A clip carries current from the top of a diode chip to a neighbouring track in a gel-filled rectifier. Datum: centre of the chip, at the height of the track surfaces; y points to the neighbouring track.

- Chip: 7 x 7 mm. Its solderable anode is 6 x 6 mm and 0.3 mm above the datum, inside a glass rim that must stay free of solder.
- Landing track: y 12 to 16.5, at datum height.
- At some positions a track of opposite polarity lies between, from y = 5.5 to 10.5. Keep at least 1.2 mm from it, for 1,600 V peaks.
- The gel surface is 6.8 mm above datum; at least 1 mm must cover the clip.
- 35 A RMS, and one 500 A half wave of 10 ms.
- Both ends are soldered in one reflow.
- Four in each module: 400,000 a year.

Copper strip, 5 x 0.5 mm, gives 2.5 mm². Over 14 mm that is about 0.1 mΩ, so 35 A loses 0.12 W, and the 500 A half wave warms it by about 1 K.

The pad is 5 mm wide and 4.5 mm long, so it stays within the 6 mm anode and off the glass rim. A 1.2 mm hole in its centre lets solder rise. The foot is 3 mm long and centred 14 mm away, with at least 0.5 mm of landing beyond each end.

Between them the bridge runs 1.8 mm above the tracks. The closest approach to the crossed track is where the far ramp comes down, at about 1.3 mm. The top is 2.3 mm high, well under the gel.

Ramps at 45° with 0.5 mm inside radii are gentle enough to form in a progressive die, which 400,000 a year pays for.

CAD program (CadQuery, mm):

```python
"""Clip."""

from math import radians, tan
import cadquery as cq

chip_t = 0.3
clip_w, clip_t, clip_r, clip_hole = 5, 0.5, 0.5, 1.2
clip_span, clip_pad, clip_foot, clip_h, clip_angle = 14, 4.5, 3, 1.8, 45


def slope(angle):
    return tan(radians(angle))


def clip_path():
    """Middle line (y, z) from the pad on the anode, over the bridge, to the foot on the next track."""
    pad, bridge, foot = (z + clip_t / 2 for z in (chip_t, clip_h, 0))
    heel = clip_span - clip_foot / 2
    return [(-clip_pad / 2, pad), (clip_pad / 2, pad), (clip_pad / 2 + (bridge - pad) / slope(clip_angle), bridge),
            (heel - (bridge - foot) / slope(clip_angle), bridge), (heel, foot), (heel + clip_foot, foot)]


def round_bends(body, corners, radius):
    """Fillet the edges across the strip at the given (y, z) corners."""
    edges = [body.edges("|X").edges(cq.selectors.NearestToPointSelector((0, y, z))).val() for y, z in corners]
    return body.newObject(edges).fillet(radius)


# both sides of the strip, with sharp corners on the mitre of each bend
mitre = clip_t / 2 * slope(clip_angle / 2)
shifts = [0, -mitre, -mitre, mitre, mitre, 0]
top = [(y + s, z + clip_t / 2) for (y, z), s in zip(clip_path(), shifts)]
bottom = [(y - s, z - clip_t / 2) for (y, z), s in zip(clip_path(), shifts)]

clip = cq.Workplane("YZ").polyline(top + bottom[::-1]).close().extrude(clip_w / 2, both=True)
clip = round_bends(clip, [top[1], bottom[2], bottom[3], top[4]], clip_r)
clip = round_bends(clip, [bottom[1], top[2], top[3], bottom[4]], clip_r + clip_t)

# solder rises in it
clip = clip.cut(cq.Workplane("XY").circle(clip_hole / 2).extrude(clip_h))

result = clip
```
